- Job: holds a lithium pouch cell in a beetle's camera backpack, and gives the parts above and below a surface to be glued to.
- Cell: 12 mm long (x), 12 mm wide (y), 2 mm thick, with its long edges rounded to 0.7 mm and its end edges to 0.25 mm. Tabs leave at the front end. Datum: centre of its underside.
- Above: circuit boards and a sill cover most of the top.
- Below: a plate is glued on from x -3.15 to 1.65 and y -6.6 to 1.6. One of its windows runs from x -2.35 to 0.85 and y -1.4 to 1.0.
- Loads: 3 g sideways, which is about 8 mN from the parts above and 22 mN into the plate below.
- The cell swells a little with age, and must be exchangeable by hand.
- Mass counts in milligrams. Ten a year.

The wrap has to hold the cell, yet come off by hand, so it is a strip of self-adhesive PET tape, 0.05 mm thick. It is cut flat with a knife and rolled round the four long edges; a box would add walls and weight for loads of only 22 mN.

It is 11.4 mm wide along the cell. That leaves 0.3 mm bare at each end, so the tape stays off the 0.25 mm end rounding and clear of the tabs.

The middle of the strip lies on top, which gives the boards an unbroken surface. Its ends meet underneath with a 0.2 mm open seam at y 3, so the wrap can give when the cell swells. The developed strip is about 26.8 mm long. At y 0 the plate below would bridge the seam on the two bars beside its window, and the glue there would tie the strip's two ends together, so the wrap couldn't be peeled open to change the cell unless the plate were broken off first. At y 3 the seam's near edge, at 2.9, is 1.3 mm clear of the plate: the seam is free to open along its whole length, an end can be lifted by hand, and the top stays unbroken.

CAD program (FreeCAD, mm):

```python
"""Cell wrap."""

import FreeCAD as App
import Part
from FreeCAD import Vector

CELL_W = 12
CELL_T = 2
CELL_R = 0.7
TAPE, WRAP_L, WRAP_SEAM = 0.05, 11.4, 0.2  # the open seam lets the cell swell
WRAP_SEAM_Y = 3  # clear of the plate below, so that the wrap can be peeled open


def rounded_bar(width, thickness, radius):
    """Bar along X, centred on the cell, with its long edges rounded."""
    bar = Part.makeBox(WRAP_L, width, thickness,
                       Vector(-WRAP_L / 2, -width / 2, (CELL_T - thickness) / 2))
    long_edges = [e for e in bar.Edges if e.BoundBox.XLength > WRAP_L / 2]
    return bar.makeFillet(radius, long_edges)


wrap = rounded_bar(CELL_W + 2 * TAPE, CELL_T + 2 * TAPE, CELL_R + TAPE)
wrap = wrap.cut(rounded_bar(CELL_W, CELL_T, CELL_R))
seam = Part.makeBox(WRAP_L, WRAP_SEAM, 4 * TAPE,
                    Vector(-WRAP_L / 2, WRAP_SEAM_Y - WRAP_SEAM / 2, -2 * TAPE))
wrap = wrap.cut(seam)  # seam underneath

result = wrap
Part.show(result)
```
